Design the lowest, fixed tube of a lamp's telescopic mast. Heights are from its foot. It is glued into a socket of 35.1 mm bore up to 35.5; a locking ring of 35.3 bore slides on it by 6.5 mm just above, a stop collar of 35.1 bore is pinched on from 100.5 to 117.5, and a clamp collar of the same bore from 235.5 to its shoulder at 255. The next tube, 30 mm outside, slides in it on a guide at its foot, which will be moulded to suit your inside and needs at least 1 mm all round. That tube mustn't turn, because a cable runs up the middle. A push on the raised lamp puts 37 N m on this tube at the socket's mouth. It works in rain and grit. The mast must stay light, and 5,000 are made a year.

A 35 mm tube with a 1.2 mm wall has a section modulus of about 1,040 mm³, so 37 N m gives 36 MPa, against 275 for 6061-T6. The wall could be thinner for strength, but the collars pinch it.

The bore is 32.6 mm, which leaves 1.3 mm round the inner tube for its guide. To stop that tube from turning I add two opposite ribs inside, 3.6 wide and 0.9 high, for the guide to straddle. They stay 0.4 mm clear of the inner tube. The section is then the same all along, so the tube is sawn from an extrusion to 255 mm and needs no holes.

The top ends at the clamp collar's shoulder. The tube is anodised black against grit and sliding wear, and the ends are brushed inside and out, so that no burr scores the guide.

The model, in OpenSCAD:

```openscad
// Bottom tube.

$fn = 96;

PIVOT_Z = 140;
SOCKET_FLOOR = 9;
GUIDE_T = 1.5;
TUBES = [35, 30, 25, 20];
TUBE_WALL = 1.2;
KEY_RIB = [3.6, 0.9];
COLLAR_Z = 386;
COLLAR_H = 39;
TUBE_FOOT = PIVOT_Z + SOCKET_FLOOR + GUIDE_T;
TUBE_TOP = COLLAR_Z + 0.5 * COLLAR_H;

length = TUBE_TOP - TUBE_FOOT;
bore = TUBES[0] / 2 - TUBE_WALL;

module ribs() {
    for (y = [-bore, bore])
        translate([0, y])
            offset(r = 0.4)
                offset(delta = -0.4)
                    square([KEY_RIB[0], 2 * KEY_RIB[1]], center = true);
}

module tube() {
    linear_extrude(height = length)
        union() {
            difference() {
                circle(d = TUBES[0]);
                circle(r = bore);
            }
            ribs();
        }
}

tube();
```
